Between each piston of a hydraulic travel motor and its slanted steel plate sits a sliding foot. This is the part to design.

- Piston: ends in a steel ball of 19.96, centre 17 above the plate, on a neck of 14. The foot must swivel 18 degrees on it and never come off.
- Oil at working pressure arrives through a 2.5 hole in the ball. The hole opens in a flat 7.2 across, 9.3 from the ball's centre.
- A flat retainer plate holds the feet down. Its underside is 4.55 above the slanted plate, and each foot stands in a 30 mm hole.
- Neighbouring feet are at least 35.5 apart, centre to centre.
- Force onto the plate: 19.1 kN at 343 bar.
- Sliding speed: about 10 m/s.
- Nine to a motor, 27,000 a year.

At 10 m/s the foot cannot carry 19.1 kN on metal, so oil has to. A 2 mm hole feeds a pocket 21 across, inside a land that ends at 30. At 18 degrees the ball's hole lies 3.1 to the side of this one, but the flat on the ball still joins the two. With pressure falling across the land, the effective area is π(15² - 10.5²) / (2 ln(15/10.5)) = 505 mm². Balancing the load fully would take 558. Oil therefore carries nine tenths, and the rest keeps the land on the plate.

The flange is 34 across: wider than the retainer's 30 mm hole, yet 1.5 clear of the next foot. It is 4.5 thick, which leaves 0.05 under the retainer.

The foot is turned from bronze CuAl10, which slides well on steel. A thin lip is swaged over the ball to 4 above its centre; this bronze stretches little when cold, so the swaging needs a trial. There the opening is 18.3, too small for the ball to leave.

CAD program (build123d, mm):

```python
"""Shoe. From the centre of its socket. The lip is swaged over the ball; the oil under its sole carries nine tenths of the load."""

from build123d import *

FROM_BASE = (Align.CENTER, Align.CENTER, Align.MIN)
BALL_R = 10
SHOE_H = 17
SHOE_R = 17
SHOE_T = 4.5
SHOE_NECK_R = 12
LIP_H = 4


def section(*corners):
    """Half section to revolve about z. A corner is (r, z), (r, z, chamfer) or (r, z, -radius)."""
    with BuildSketch(Plane.XZ) as half:
        Polygon(*[corner[:2] for corner in corners], align=None)
        for r, z, *size in corners:
            if size:
                (chamfer if size[0] > 0 else fillet)(half.vertices().sort_by_distance((r, z, 0))[0], abs(size[0]))
    return half.sketch


SOLE_R, SOLE_POCKET_R, SOLE_POCKET, SOLE_BEVEL = 15, 10.5, 0.6, 1  # radius at which the land ends, radius and depth of the pocket, height of the bevel outside the land
swaged = True

lip = [(SHOE_NECK_R, 0), (SHOE_NECK_R - 1.4, LIP_H)] if swaged else [(SHOE_NECK_R, 0), (SHOE_NECK_R - 0.9, LIP_H)]
with BuildPart() as shoe:
    revolve(section((1, SOLE_POCKET - SHOE_H), (SOLE_POCKET_R, SOLE_POCKET - SHOE_H), (SOLE_POCKET_R, -SHOE_H), (SOLE_R, -SHOE_H), (SHOE_R, SOLE_BEVEL - SHOE_H),
                    (SHOE_R, SHOE_T - SHOE_H), (SHOE_NECK_R, SHOE_T - SHOE_H), *lip, (1, LIP_H)))
    Sphere(BALL_R, mode=Mode.SUBTRACT)
    if not swaged:
        Cylinder(BALL_R, LIP_H, align=FROM_BASE, mode=Mode.SUBTRACT)

result = shoe.part
```
